- The stop against which a drone's battery is pushed when it is slid into its tray.
- Battery: 46 mm wide, 84 mm high, 1.25 kg. Its underside is 1 mm above the tray's floor.
- Space: the last 10 mm of the tray's length, between its wall and its outer lip, 48 mm apart.
- Tray floor: 1.5 mm aluminium with two 3.4 mm holes, 26 mm apart, 5 mm from the end. Only the underside can be reached with a driver.
- Load: 37 N forward, from a 3 g stop.
- The outward side is the one that people see and touch.
- 20 a year.
- Dry air, 0 to 40 °C.

A block 46 mm wide, 46 mm high and 10 mm thick fills the end of the tray and meets the lower half of the battery. At 20 a year I print it in nylon powder.

Solid nylon would be needless weight. The block is hollowed from the battery's side to a depth of 8.5 mm. This leaves a smooth, closed front of 1.5 mm and a rim that the battery rests on.

Two blocks at the bottom stay solid, 12 mm high, round the screws. Thread-forming screws come up through the floor into 2.3 mm holes, 10 mm deep, so no nuts or inserts are needed.

The battery's middle is 1 + 42 = 43 mm above the tray's floor, so the 37 N can press close to the stop's top edge. There it tips the stop with 37 × 43 = 1590 N mm. The front edge is 5 mm from the screws, so each is pulled with 159 N. A 2.9 × 9.5 mm screw has at least 5 mm of full thread in the nylon. That is π × 2.9 × 5 = 46 mm² in shear, which holds 460 N at a cautious 10 N/mm². The corners have a 3 mm radius.

The model, in build123d:

```python
"""Port shoe. The stop that a pack is pushed against."""

from build123d import *

SIDES = (1, -1)  # port, starboard
PILOT = 2.3
POST_D = 7
WALL = 1.5
PACK_W = 46
SHOE_T, SHOE_H, SHOE_SCREW_X = 10, 46, 13
FLIP = Rot(180, 0, 0)

with BuildPart() as shoe:
    with BuildSketch(Plane.XZ):
        RectangleRounded(PACK_W, SHOE_H, 3, align=(Align.CENTER, Align.MIN))
    extrude(amount=SHOE_T / 2, both=True)
    with BuildSketch(Plane.XZ.offset(-SHOE_T / 2)):  # cored from behind
        with Locations((0, 12)):
            RectangleRounded(PACK_W - 2 * WALL, SHOE_H - 12 - WALL, 2, align=(Align.CENTER, Align.MIN))
        with Locations((0, WALL)):
            Rectangle(2 * SHOE_SCREW_X - POST_D, 12, align=(Align.CENTER, Align.MIN))
    extrude(amount=SHOE_T - WALL, mode=Mode.SUBTRACT)
    with Locations(*[Pos(s * SHOE_SCREW_X, 0, 0) * FLIP for s in SIDES]):
        Hole(PILOT / 2, 10)

result = shoe.part
```
